- 90,000 a year, nine to a kit.
- Presses a stranded copper or aluminium cable, 11.9 to 20.7 mm bare, against the floor of a port in an aluminium terminal lug, and holds it there for years of heating and cooling up to 90 °C.
- Runs in a tin-plated 5/8-18 UNF thread. Heights from the cable seat: in the port with the shortest thread, its full turns run from 22.6 to 33.7 mm. The smallest cable packs down to about 6 mm.
- With the port open the point must be level with the port's roof, and 31 mm is free above that roof.
- Tightened by hand to 50 N m from the front, and retightened through a slot 11.6 mm wide.
- Thrust on the cable: up to 21 kN.

The slot rules out an outside hexagon on a screw this size, so the key goes inside: an 8 mm socket for a 5/16 inch key, 12.7 mm deep. At 50 N m its flats see about 250 MPa. That is half the yield of 7075-T6, which decides the alloy, and aluminium expands with the lug.

At 25.4 mm long, the screw keeps 5.8 turns engaged on the smallest cable and fits the 31 mm above an open port. The point is flat, so that it doesn't wedge strands aside, and 14 mm across, wider than the smallest cable, with a 0.8 mm edge radius.

It is turned and threaded from bar, drilled, broached, tin plated and waxed. The pilot hole runs 1.5 mm past the socket to take the broach's chips. The thread is 0.1 mm under nominal, which leaves room for the tin.

The model, in CadQuery:

```python
"""Binding screw: z = 0 at the socket's face, not at the cable seat; the point is toward -z."""

from math import cos, radians, tan
import cadquery as cq

THREAD_D = 25.4 * 5 / 8
DRILL_POINT = 140
SCREW_D = THREAD_D - 0.1  # class 2A, with room for the plating
SCREW_FACE_D, SCREW_CHAMFER = 14, 0.6
SCREW_L = 25.4
NOSE_L, NOSE_R = 2.4, 0.8  # flat point with a round edge, which doesn't wedge the strands aside
KEY_AF, SOCKET_MOUTH = 8, 9.6  # for a 5/16 in hexagon key, ASME B18.3
SOCKET_DEEP, SOCKET_HOLE = 12.7, 14.2  # 50 N m presses its flats with 250 MPa, half of yield
THREADED_L = SCREW_L - NOSE_L - SCREW_CHAMFER


def point_length(d):
    return d / 2 / tan(radians(DRILL_POINT / 2))


def drilled(drill_d, deep, mouth_d):
    """The room of a drilled and countersunk hole, along +z."""
    return (
        cq.Workplane("XZ")
        .polyline([
            (0, 0), (mouth_d / 2, 0), (drill_d / 2, (mouth_d - drill_d) / 2),
            (drill_d / 2, deep), (0, deep + point_length(drill_d)),
        ])
        .close()
        .revolve(360, (0, 0, 0), (0, 1, 0))
    )


r, face = SCREW_D / 2, SCREW_FACE_D / 2
pilot = drilled(KEY_AF, SOCKET_HOLE, SOCKET_MOUTH).rotate((0, 0, 0), (1, 0, 0), 180)
socket = cq.Workplane("XY").polygon(6, KEY_AF / cos(radians(30))).extrude(-SOCKET_DEEP)
screw = (
    cq.Workplane("XZ")
    .polyline([
        (0, 0), (0, -SCREW_L), (face, -SCREW_L), (face, NOSE_L - SCREW_L), (r, -THREADED_L),
        (r, -SCREW_CHAMFER), (face, 0),
    ])
    .close()
    .revolve(360, (0, 0, 0), (0, 1, 0))
    .edges("<Z")
    .fillet(NOSE_R)
    .cut(socket)
    .cut(pilot)
)

result = screw
```
